- Insulating base for the outgoing terminals and fuse clips of a three-pole, 230 V, 30 A switch; tested at 1,500 V, in air up to 40 °C.
- Datum: centre of its base; poles at y 0 and ±56.
- In each pole a 2.5 mm thick bar, 12 mm wide with a 13 mm round end, lies 17.5 mm above the base.
- At x −8.5 the wire's M5 screw enters from above; its loose nut is 8 mm across flats and 4.7 high, and must not turn.
- At x 6.5 a clip foot, 12.5 x 16.8 x 0.8, lies under the bar. An M4 screw from below holds both; a 7.1 mm rivet rim projects 0.8 below the foot.
- Floor posts, 7.1 mm across and tapped M4, rise 4 mm above the base at x 0, y ±28.
- Another block starts at x 29.
- Wires of 14 to 10 AWG (1.6 to 2.6 mm) are bent three quarters of a turn round the M5 screw, under a 13 mm cupped washer, and so are stripped 23 mm. 3,000 a year.

Heat and tightened screws call for a thermoset, so the block is compression-moulded phenolic, 56 x 148 x 19 mm with 1° of draft. It is cored from below into a chamber for each pole, with 3.5 mm walls.

The roof is 8 mm thick because the nut's pocket goes 6.4 mm into it. The nut drops in from above and the terminal bar traps it, so no thread is moulded.

Each bar lies in a recess 1.5 mm deep, and the clip's foot in one 0.8 mm deeper. These stop both from turning while the M4 screw is tightened from the chamber.

Holes of 7.4 mm fit over the 7.1 mm posts and locate the block. The fixing screws' heads sit in 10 mm wells, below the top face. Two ribs, 4 mm high, on each side of the middle pole lengthen the surface path. A groove 23 mm long shows how far to strip the wire: three quarters of a turn round the screw take 0.75 x π x 7.6 = 18 mm of 10 AWG wire, and the way in from the washer's rim 5 mm. A groove of 11 mm would leave 6 mm for the turn, a quarter of the way round. The groove lies 10 mm off the pole's centreline, where it clears the recesses.

CAD program (CadQuery, mm):

```python
"""Load block."""

from math import cos, radians, tan
import cadquery as cq

SHEET = 1.5
M4 = 4
M5 = 5
PLAY = 0.4
STANDOFF_H = 6
STANDOFF_FIT, SET_HOLE = 7.4, 5  # the standoffs (the floor posts), not their screws, locate the block
PITCH = 56
POLES = (-PITCH, 0, PITCH)
BETWEEN = (-PITCH / 2, PITCH / 2)
BLOCK_W, BLOCK_H, BLOCK_ROOF, SCREW_SEAT, WALL, DRAFT = 148, 19, 8, 14, 3.5, 1
LOAD_X, LOAD_L = 127, 56
RIB_W = 6
RIB_H = 4
RIB_PITCH = 14
WELL = 10
GAUGE_L, GAUGE_W, GAUGE_Y = 23, 2, 10  # a groove that gives the load wire's strip length, beside the recesses
LEAF_SEAT_W = 17
BAR_W = 12
BAR_SINK = 1.5
TERMINAL_END = 6.5
BUSH = 7.1
BUSH_RIM = 0.8
FUSE_X = 152.5
FUSE_SPAN = 38
LOAD_CLIP_X = FUSE_X - FUSE_SPAN / 2
TERMINAL_X = 118.5
LEAF_T = 0.8
NUT = {M5: (8, 4.7)}  # across flats, high


def row(x, ys=POLES):
    return [(x, y) for y in ys]


def level(z):
    return cq.Workplane("XY", origin=(0, 0, z))


def rounded(length, width, radius):
    return cq.Sketch().rect(length, width).vertices().fillet(radius)


def moulding(length, height, screw_x, seat, roof, well=WELL, width=BLOCK_W):
    """A phenolic block, cored from below into a chamber for each pole, with two screws between them."""
    places = row(screw_x, BETWEEN)
    depth = height - roof
    walls = level(0).pushPoints(places).rect(2 * length, WALL).extrude(depth, taper=-DRAFT)
    posts = (
        level(0)
        .pushPoints(places)
        .placeSketch(rounded(well + 2 * WALL, well + 2 * WALL, 2))
        .extrude(depth, taper=-DRAFT)
    )
    chambers = (
        level(0)
        .rect(length - 2 * WALL, width - 2 * WALL)
        .extrude(depth, taper=DRAFT)
        .cut(walls)
        .cut(posts)
    )
    wells = level(height).pushPoints(places).circle(well / 2).extrude(seat - height, taper=DRAFT)
    return (
        level(0)
        .placeSketch(rounded(length, width, 1.5))
        .extrude(height, taper=DRAFT)
        .cut(chambers)
        .cut(wells)
        .cut(screw_holes(screw_x, seat))
    )


def screw_holes(x, depth, d=SET_HOLE):
    """Two holes between the poles, cored from below."""
    return (
        level(0)
        .pushPoints(row(x, BETWEEN))
        .circle(d / 2 + depth * tan(radians(DRAFT)))
        .extrude(depth, taper=DRAFT)
    )


def standoff_rooms(x, d=STANDOFF_FIT):
    return screw_holes(x, STANDOFF_H - SHEET + PLAY, d)


def ribs(start, end, screw_x):
    """Two low ribs on each side of the middle pole; they lengthen the creepage."""
    ys = [y + side * RIB_PITCH / 2 for y in BETWEEN for side in (-1, 1)]
    cone = cq.Solid.makeCone(WELL / 2, WELL / 2 + 0.2, RIB_H)
    wells = level(BLOCK_H).pushPoints(row(screw_x, BETWEEN)).eachpoint(lambda loc: cone.moved(loc))
    return (
        level(BLOCK_H)
        .pushPoints(row((start + end) / 2, ys))
        .rect(end - start - 2 * BLOCK_H * tan(radians(DRAFT)), RIB_W)
        .extrude(RIB_H, taper=3 * DRAFT)
        .cut(wells)
    )


def seats(start, end, width=BAR_W, depth=BAR_SINK):
    """A recess for each pole, which keeps a bar or a leaf's foot from turning."""
    return (
        level(BLOCK_H - depth)
        .pushPoints(row((start + end) / 2))
        .box(end - start + PLAY, width + PLAY, depth, centered=(True, True, False))
    )


def bush_holes(x):
    """A screw's way through the roof of each pole's chamber, with room for the bush's rim above it."""
    rims = (
        level(BLOCK_H)
        .pushPoints(row(x))
        .circle((BUSH + PLAY) / 2)
        .extrude(-(BAR_SINK + LEAF_T + BUSH_RIM + PLAY), taper=DRAFT)
    )
    screws = level(BLOCK_H).pushPoints(row(x)).circle(M4 / 2 + PLAY).extrude(-BLOCK_ROOF, taper=DRAFT)
    return rims.union(screws)


block = (
    moulding(LOAD_L, BLOCK_H, 0, SCREW_SEAT, roof=BLOCK_ROOF)
    .union(ribs(-LOAD_L / 2, LOAD_L / 2, 0))
    .cut(standoff_rooms(0))
    .cut(seats(TERMINAL_X - TERMINAL_END - LOAD_X, LOAD_CLIP_X - LOAD_X, 2 * TERMINAL_END))
    .cut(
        seats(
            LOAD_CLIP_X - TERMINAL_END - LOAD_X,
            LOAD_CLIP_X + TERMINAL_END - LOAD_X,
            LEAF_SEAT_W,
            BAR_SINK + LEAF_T,
        )
    )
    .cut(bush_holes(LOAD_CLIP_X - LOAD_X))
)

# the terminal's nut lies in a pocket, over a hole for the screw's tip
terminals = row(TERMINAL_X - LOAD_X)
nuts = (
    level(BLOCK_H)
    .pushPoints(terminals)
    .polygon(6, (NUT[M5][0] + PLAY) / cos(radians(30)))
    .extrude(-(BAR_SINK + NUT[M5][1] + PLAY / 2), taper=DRAFT)
)
tips = level(BLOCK_H).pushPoints(terminals).circle(M5 / 2 + PLAY).extrude(-BLOCK_ROOF, taper=DRAFT)
gauges = (
    level(BLOCK_H)
    .pushPoints([(-LOAD_L / 2, y + GAUGE_Y) for y in POLES])
    .box(2 * GAUGE_L, GAUGE_W, GAUGE_W)
)

result = block.cut(nuts).cut(tips).cut(gauges)
```
